- Middle gear of a four-stage gearmotor train. It turns freely on the output shaft, which itself turns more slowly.
- Datum: output axis, z = 0 at the motor shaft's height.
- Output shaft: 5.74 across at z -1, growing 0.02 for each mm upward.
- Below: a fixed boss, radius 3.9, top at z -1. Above: the output gear's face at z 5.4.
- Driven by 9 teeth, module 0.5, 20 degrees, shifted +0.5, axis 11.25 away, up to z 1.7. Reduction 4.
- Drives 28 teeth, module 0.5, shifted -0.4, on that same second axis, from z 3.3 to 4.8.
- Casing 9.8 from the axis at its nearest.
- Up to 50 N mm at stall, about 730 rpm free, lightly greased.
- Yearly need: 40,000.

Both meshes share one 11.25 mm centre distance. With module 0.5 that gives 36 teeth on the wheel and 17 on the pinion that drives 28.

The wheel reaches radius 9.4, which clears the casing by 0.4 mm. It occupies z -1 to 1.2, below the 28-tooth gear. The pinion runs on up to 5.3, leaving 0.1 mm of end play under the output gear. At stall it passes 50 / 4.25 = 12 N.

The shaft is tapered, so the bore is tapered too: 5.89 at the wheel and 6.02 at the top. That keeps 0.15 mm of running clearance all the way and also lets the moulding core draw out. A plain bore wide enough for the top would leave the wheel looser.

Shifting the pinion's teeth outward keeps 0.7 mm of acetal between their roots and the bore. A chamfer at the top lets the shaft enter.

The model, in CadQuery:

```python
"""Idler gear. Runs free on the output shaft, whose taper its bore follows."""

from math import acos, cos, pi, radians, sin, tan
import cadquery as cq

LEAD_IN = 0.3
SHAFT_L = 37
FLAT_L = 8
JOURNAL_D, SHAFT_TAPER = 5.55, 0.02  # the shaft grows from its inner journal to its wheel, for draft
RUNNING_FIT = 0.15
MODULE, PRESSURE_ANGLE, THINNING = 0.5, 20, 0.06
IDLER_TEETH, IDLER_PINION_TEETH = 36, 17
FAST_SHIFT, SLOW_SHIFT = 0.5, 0.4
SLOW_FORM = (1, 1.5)
WHEEL_FORM = (1.3, 1.25)
IDLER_Z = (-1, 1.2, 5.3)  # wheel, pinion, top


def polar(r, angle):
    return r * cos(angle), r * sin(angle)


def gear_radii(teeth, shift, form):
    """Base, root and tip circle."""
    pitch_r, (addendum, dedendum) = MODULE * teeth / 2, form
    return pitch_r * cos(radians(PRESSURE_ANGLE)), pitch_r + MODULE * (shift - dedendum), pitch_r + MODULE * (shift + addendum)


def tooth_angle(teeth, shift, r):
    """Half the angle that an involute tooth spans at radius r."""
    pitch_r, pressure = MODULE * teeth / 2, radians(PRESSURE_ANGLE)
    thickness, roll = MODULE * (pi / 2 + 2 * shift * tan(pressure)) - THINNING, acos(min(pitch_r * cos(pressure) / r, 1))
    return thickness / (2 * pitch_r) + tan(pressure) - pressure - tan(roll) + roll


def spur_outline(z, teeth, shift, form):
    """Involute teeth about the z axis, at height z; a tooth faces +x."""
    base_r, root_r, tip_r = gear_radii(teeth, shift, form)  # both gears have their root inside the base circle
    middle_r = (base_r + tip_r) / 2
    foot, middle, tip = (tooth_angle(teeth, shift, r) for r in (base_r, middle_r, tip_r))
    pitch = 2 * pi / teeth

    outline = cq.Workplane("XY", origin=(0, 0, z)).moveTo(*polar(root_r, -foot))
    for i in range(teeth):
        a = i * pitch
        outline = (
            outline.lineTo(*polar(base_r, a - foot))
            .threePointArc(polar(middle_r, a - middle), polar(tip_r, a - tip))
            .threePointArc(polar(tip_r, a), polar(tip_r, a + tip))
            .threePointArc(polar(middle_r, a + middle), polar(base_r, a + foot))
            .lineTo(*polar(root_r, a + foot))
            .threePointArc(polar(root_r, a + pitch / 2), polar(root_r, a + pitch - foot))
        )
    return outline.close()


def lead_in(d, z, inward, size=LEAD_IN):
    """The chamfer at the mouth of a bore, which runs up (1) or down (-1) from z."""
    return cq.Solid.makeCone(d / 2 + size, d / 2 - size, 2 * size, cq.Vector(0, 0, z), cq.Vector(0, 0, inward))


def shaft_d(z):
    """The output shaft's diameter between its inner flats and its wheel."""
    return JOURNAL_D + SHAFT_TAPER * (z + SHAFT_L / 2 - FLAT_L)


wheel, pinion, top = IDLER_Z
narrow, wide = (shaft_d(z) + RUNNING_FIT for z in (wheel, top))
mouth = lead_in(wide, top, -1)
bore = cq.Solid.makeCone(narrow / 2, wide / 2, top - wheel, cq.Vector(0, 0, wheel))

result = (
    spur_outline(wheel, IDLER_TEETH, -FAST_SHIFT, WHEEL_FORM)
    .extrude(pinion - wheel)
    .union(spur_outline(pinion, IDLER_PINION_TEETH, SLOW_SHIFT, SLOW_FORM).extrude(top - pinion))
    .cut(cq.Workplane(obj=bore))
    .cut(cq.Workplane(obj=mouth))
)
```
